The outboard half of a clamp is wanted, to hold a drone's 25 mm leg tube against a bracket. The bracket's flat face stops 0.5 mm short of the tube's axis on its own side, is about 10 mm high along the tube, and has two M3 threads 39 mm apart, centred on the tube. When the drone lands hard, the tube pushes outward on this piece with up to 350 N. The tube has a thin composite wall, so the grip must be spread round it. Crews take the clamp apart with a hex key to change a leg, outdoors and in the wet; 800 pieces are needed yearly.

The piece works as a belt round the tube, held by a screw on each side that takes 175 N. It is milled from 6061, so that profile and bore come from one set-up, and anodised against the wet.

The bore is 25 mm, the tube's own size, so nearly half the tube's girth is supported. The face stops 0.5 mm short of the axis; with the bracket's equal offset that leaves 1 mm for the screws to close. The belt is 2.5 mm thick and 10 mm high, to match the bracket.

The ears span 47 mm and are 4.5 mm thick, with 3.4 mm holes at 39 mm. Between screw and belt the ear bends over 5.4 mm: 175 N × 5.4 / 33.8 mm³ = 28 MPa. A 2.2 mm radius joins ear and belt, and ends before the screw head's seat.

CAD program (build123d, mm):

```python
"""Collar cap."""

import math
from build123d import *

CLEAR = {3: 3.4, 4: 4.5}
COLLAR_H = 10
CAP_WALL = 2.5
CAP_EAR = 4.5
CAP_PITCH = 39
CAP_W = 47
CAP_GAP = 0.5
LEG_D = 25
DOWN = (Align.CENTER, Align.CENTER, Align.MAX)
FACING = {"+X": Rot(0, 90, 0), "-X": Rot(0, -90, 0), "+Y": Rot(-90, 0, 0), "-Y": Rot(90, 0, 0), "+Z": Rot(0, 0, 0), "-Z": Rot(180, 0, 0)}


def at(x, y, z, facing):
    """A place on a face that looks that way."""
    return Pos(x, y, z) * FACING[facing]


def hole(d, depth, lead_in=0):
    Cylinder(d / 2, depth, align=DOWN, mode=Mode.SUBTRACT)
    if lead_in:
        Cone(d / 2, d / 2 + lead_in, lead_in, align=DOWN, mode=Mode.SUBTRACT)


def near(sketch, *points):
    return [sketch.sketch_local.vertices().sort_by_distance((*point, 0))[0] for point in points]


r = LEG_D / 2 + CAP_WALL
with BuildPart() as cap:
    with BuildSketch() as outline:
        Circle(r)
        Rectangle(CAP_W, 2 * (CAP_GAP + CAP_EAR))
        ear = (math.sqrt(r * r - (CAP_GAP + CAP_EAR) ** 2), CAP_GAP + CAP_EAR)
        fillet(near(outline, ear, (-ear[0], ear[1])), 2.2)
        Circle(LEG_D / 2, mode=Mode.SUBTRACT)
        with Locations((0, CAP_GAP)):
            Rectangle(2 * CAP_W, CAP_W, align=(Align.CENTER, Align.MAX), mode=Mode.SUBTRACT)
    extrude(amount=COLLAR_H / 2, both=True)
    with Locations(*[at(x, CAP_GAP + CAP_EAR, 0, "+Y") for x in (-CAP_PITCH / 2, CAP_PITCH / 2)]):
        hole(CLEAR[3], CAP_EAR)

result = cap.part
```
